Leakage over the glass around a gauge's 2.9 kV anode would swamp a signal of 0.1 µA. A conductor set in that glass has to catch the leakage and pass it to a spring contact. 3,000 are needed a year.

Heights count from the contact plane, level with the tube's rim; minus is toward the vacuum.

- Anode: a Ø2 pin on the axis. Keep at least 4 mm of glass around it.
- Glass: two beads, one inside this part and one outside, both from -12 to -7. The outer one fills an earthed ring with a Ø14.4 bore. Both are fused at about 930 °C and must stay tight.
- Contact: a leaf presses with 0.8 N at height 0, 6.9 mm from the axis, and slides round the axis as the gauge's head turns.
- A plastic collar is screwed in afterwards from above. Its two lugs leave a Ø16 passage.
- The discharge cell, whose magnetic field must not be disturbed, ends at -19.
- Inside pressure: high vacuum to 10 bar absolute.

Leakage over or through the glass has to cross this part before it reaches earth, so it is a closed sleeve through the full depth of the glass. The Ø10 bore leaves (10 - 2) / 2 = 4 mm of glass to the anode. Outside, Ø11.6 leaves 1.4 mm of glass to the earthed ring.

The material is 430 steel, which shrinks much as the glass does, so the joints stay tight on cooling. It is magnetic, but its nearest end is 7 mm from the cell.

The sleeve is 12 mm long, from the glass's lower face up to the contact plane. Its wall ends at a radius of 5.8 mm and the leaf lands at 6.9, so a flange Ø15.5 and 1 mm thick widens the top. Being round, it keeps the contact at any angle of the head. It passes the collar's lugs with 0.25 mm a side.

At 9 bar across the glass, 0.9 × π/4 × 11.6² = 95 N pushes on sleeve and inner bead. Over 5 mm of outer joint that is 0.5 MPa.

It is turned in one chucking and parted off.

The model, in build123d:

```python
"""Guard ring, modelled from its lower end: z = 0 is the brief's -12, and the contact plane is z = 12.

TUBE_L, LEDGE_Z, RING_Z and BEAD_Z count from the gauge's flange face, 79 below the contact plane.
"""

from build123d import *

EDGE_BREAK = 0.3
TUBE_L = 79
LEDGE_Z = 68
RING_H = 6
SPIGOT_H = 2
GUARD_D, GUARD_BORE = 11.6, 10  # 4 clear of the anode
LAND_D, LAND_T = 15.5, 1  # the guard ring's flange, on which its contact bears
BEAD_H = 5  # as fused
RING_Z = LEDGE_Z - SPIGOT_H
BEAD_Z = RING_Z + RING_H - BEAD_H
GUARD_L = TUBE_L - BEAD_Z
UP = (Align.CENTER, Align.CENTER, Align.MIN)
DOWN = (Align.CENTER, Align.CENTER, Align.MAX)

with BuildPart() as guard:
    Cylinder(GUARD_D / 2, GUARD_L, align=UP)
    with Locations((0, 0, GUARD_L)):
        Cylinder(LAND_D / 2, LAND_T, align=DOWN)
    chamfer(guard.edges().sort_by(Axis.Z)[-1], EDGE_BREAK / 2)
    Hole(GUARD_BORE / 2)

result = guard.part
```
